Where each hydraulic cylinder lifts a heavy deck, its force must enter a hollow girder; a guide post hangs beside it. One part serves both, 80 times a year.

Datum: the girder's underside and centre line, with the cylinder's axis at 0 along it.
- Girder 200 mm wide, 8 mm wall.
- Cylinder: 135 kN upwards, through two welded lugs 25 mm thick and 140 long, 46 mm apart, either side of the centre line.
- Guide post: axis 200 mm along. Its flange is 148 mm in diameter, with four M12 screws from below on a 120 mm circle, at 45° to the girder.
- The post must be square to the deck after all welding is done.
- Side load on the post: 18 kN, up to 223 mm below the seat of its flange.
- With the deck down, a fixed rest block meets the girder's underside from 130 mm beyond the cylinder, away from the post.

Without this part the lugs would push on the girder's 8 mm bottom wall, 60 mm inside its side walls. Each brings 67.5 kN, so the moment across is 4.1 kNm. Over about 220 mm of length the wall alone would see some 1,700 MPa. A 25 mm plate sees 178, so S355 of that thickness it is.

The plate is as wide as the girder, 200 mm, and welds along both its edges. At 390 mm long it takes in lugs and post flange, and ends 105 mm beyond the cylinder, 25 short of the rest block.

Welding pulls the plate out of true, so the post's seat is faced afterwards: 148.2 mm across and 2 deep, parallel to the deck. For that the deck lies upside down on the mill, clamped by its own plate. The pad has no clamp holes of its own: the girder's wall would close them from behind, so no bolt could pass.

The remaining 23 mm is tapped for the M12 screws. The post's side load pulls about 17 kN on each of the far pair.

The outline is laser-cut.

The part in build123d (millimetres):

```python
"""Lift pad.

The origin is the middle of the lower face, 25 below the girder's underside; the cylinder's axis is at y = 90, the guide post's at y = -110.
"""

import math
from build123d import *

GIRDER = 200
GUIDE_Y = 400
PAD_W = GIRDER
PAD_L = 390
PAD_T = 25
PAD_Y = 510
POST_FLANGE = (148, 35)
POST_PCD = 120
POST_SEAT = (POST_FLANGE[0] + 0.2, 2)  # faced into the lift pad after welding
HANGING = (Align.CENTER, Align.CENTER, Align.MAX)


def polar(diameter, count, start=0):
    return [(diameter / 2 * math.cos(a), diameter / 2 * math.sin(a)) for a in (math.radians(start + k * 360 / count) for k in range(count))]


def holes(diameter, points):
    """Round holes in the open sketch."""
    with Locations(*points):
        Circle(diameter / 2, mode=Mode.SUBTRACT)


def tapped(diameter, depth, points, z):
    """Plain holes, down from z, in the open part."""
    with Locations(*[(x, y, z) for x, y in points]):
        Cylinder(diameter / 2, depth, align=HANGING, mode=Mode.SUBTRACT)


with BuildPart() as part:
    with BuildSketch():
        RectangleRounded(PAD_W, PAD_L, 10)
        holes(12, [(x, y + GUIDE_Y - PAD_Y) for x, y in polar(POST_PCD, 4, 45)])
    extrude(amount=PAD_T)
    tapped(*POST_SEAT, [(0, GUIDE_Y - PAD_Y)], POST_SEAT[1])

result = part.part
```
